This housing joins a motor to a right-angle gear case inside a crawler's track, and holds the bevel pinion and a planetary set between them. Distances run along the pinion's axis from the output axis.

- Gear case: face at 135 mm, 40.02 mm neck bore, M6 threads at ±16 mm across and ±36 mm up. Allow a 0.5 mm shim at the face.
- Pinion bearings: 40 mm cups, 11 mm wide, backs at 83.25 and 139 mm. The inner cup slides in the neck. The pinion's nut, 28 mm across, ends at 159.25 mm.
- Planetary ring: 62 mm across, from 160 to 222 mm.
- Motor: flange at 232 mm, with a 62.4 mm sealed spigot 10 mm long. Long screws from it must hold everything to the case.
- Room: from 27 mm above the axis upward, plates stand 47 mm apart. From 26 mm below it, the housing passes through an opening 50 mm wide. On one side, a mounting bar stands 35 mm from the axis.

Reaction torque is 62 N m. Oil inside, sea water outside, with zinc anodes on the frame to keep stainless steel from pitting; 80 a year.

I turn it from 304 bar and bore all the seats in one chucking, so pinion, planetary set and motor share an axis.

A 39.96 mm spigot enters the neck as far as 83.25 mm. Its end backs the inner cup, and an O-ring near the face seals it. The outer cup is pressed into a 39.98 mm seat. Behind it, a 44 mm room leaves space to turn the nut. A 62.04 mm bore then takes the planetary ring, and a 62.5 mm mouth takes the motor's spigot.

The waist is 68 mm across, about 3 mm of wall round the ring. Flanges at both ends are milled down to ears 44 mm wide, which pass between the plates and through the opening. Four 6.6 mm holes guide the long screws outside the waist.

The screws lie 39.4 mm from the axis, so 62 N m asks for 1.6 kN of friction from all four. The thinnest wall, 1.9 mm, is under the O-ring groove, where the load is mainly the bearing's thrust.

The model, in build123d:

```python
"""Reducer housing. Pinion and bearings are set in it on the bench; the inner cup bears on its spigot's end, and slides into the gear case with it."""

import math
from build123d import *

END_PLAY = 0.3
STEEL_PRESS = 0.02
PINION_BEARING = (17, 40, 13.25, 12, 11)  # 30203: bore, outside, width, cone, cup
OUT_BEARING = (30, 55, 17, 17, 13)  # 32006
CAGE_D = 33
CASE_NOSE = 135
PINION_SHOULDER, OUTER_CUP_Z, PINION_SHIM = 70, 139, 0.5  # the shim is chosen to set the pinion's depth of mesh
NUT_ROOM = 44
PLANETARY_D = 62
PLANETARY_L = 62
PLANETARY_Z = 160
SPIGOT_RING_Z, SEAL_BORE = 128, 62.5
EARS, EARS_T, EARS_R, EARS_FILLET, EARS_BLANK = (44, 83), 8, 5.5, 9, 90  # flanges for the four tie screws that hold motor and reducer to the case
TIE_SPOTS = [(x, y) for x in (-16, 16) for y in (-36, 36)]
MOTOR_D = 68
MOTOR_SPIGOT = 10
MOTOR_Z = PLANETARY_Z + PLANETARY_L + MOTOR_SPIGOT  # from the output axis
GROOVE_DEPTH, GROOVE_W = 1.6, 2.7  # for O-rings of 2 mm cord
SLIP = 0.04
PINION_CUP_SEAT, OUT_CUP_SEAT = [bearing[1] - STEEL_PRESS for bearing in (PINION_BEARING, OUT_BEARING)]
CLEAR = {3: 3.4, 4: 4.5, 5: 5.5, 6: 6.6, 8: 9, 10: 11}  # clearance holes, ISO 273


def chamfered(profile):
    """The corners of a closed profile; a third number breaks that corner by so much."""
    corners = []
    for before, (r, z, *size), after in zip(profile[-1:] + profile, profile, profile[1:] + profile[:1]):
        for other in (before, after) if size else ():
            run = math.dist((r, z), other[:2])
            corners.append((r + (other[0] - r) * size[0] / run, z + (other[1] - z) * size[0] / run))
        corners += [] if size else [(r, z)]
    return corners


def half_section(profile):
    """The face that turns about z into a round piece."""
    return Plane.XZ * Face(Wire.make_polygon(chamfered(profile)))


INNER_CUP_Z = PINION_SHOULDER + PINION_BEARING[2]


def ring_groove(r, z):
    return [(r, z - GROOVE_W / 2), (r - GROOVE_DEPTH, z - GROOVE_W / 2), (r - GROOVE_DEPTH, z + GROOVE_W / 2), (r, z + GROOVE_W / 2)]


def ears_outline():
    with BuildSketch() as outline:
        RectangleRounded(*EARS, EARS_R)
        Circle(MOTOR_D / 2)
        fillet([v for v in outline.vertices() if abs(abs(v.X) - EARS[0] / 2) < 0.01 and abs(v.Y) < MOTOR_D / 2], EARS_FILLET)
    return outline.sketch


SPIGOT_R = (PINION_BEARING[1] - SLIP) / 2
REDUCER_FACE = CASE_NOSE + PINION_SHIM
WAIST, PLANETARY_SEAT, NUT_ROOM_Z = (REDUCER_FACE + EARS_T, MOTOR_Z - EARS_T), PLANETARY_D + SLIP, OUTER_CUP_Z + PINION_BEARING[4] + 1
REDUCER_HOUSING = [(CAGE_D / 2, INNER_CUP_Z), (SPIGOT_R, INNER_CUP_Z, 0.5), *ring_groove(SPIGOT_R, SPIGOT_RING_Z), (SPIGOT_R, REDUCER_FACE),
                   (EARS_BLANK / 2, REDUCER_FACE), (EARS_BLANK / 2, WAIST[0]), *[(MOTOR_D / 2, z) for z in WAIST], (EARS_BLANK / 2, WAIST[1]), (EARS_BLANK / 2, MOTOR_Z),
                   (SEAL_BORE / 2, MOTOR_Z, 0.8), (SEAL_BORE / 2, MOTOR_Z - MOTOR_SPIGOT), (PLANETARY_SEAT / 2, MOTOR_Z - MOTOR_SPIGOT - 1), (PLANETARY_SEAT / 2, PLANETARY_Z - END_PLAY),
                   (NUT_ROOM / 2, PLANETARY_Z - END_PLAY), (NUT_ROOM / 2, NUT_ROOM_Z), (PINION_CUP_SEAT / 2, NUT_ROOM_Z, 0.5), (PINION_CUP_SEAT / 2, OUTER_CUP_Z), (CAGE_D / 2, OUTER_CUP_Z)]
profile = REDUCER_HOUSING

with BuildPart() as housing:
    revolve(half_section(profile), Axis.Z)
    extrude(ears_outline(), MOTOR_Z, both=True, mode=Mode.INTERSECT)
    with Locations(*[(x, y, MOTOR_Z) for x, y in TIE_SPOTS]):
        Hole(CLEAR[6] / 2, MOTOR_Z)

result = housing.part
```
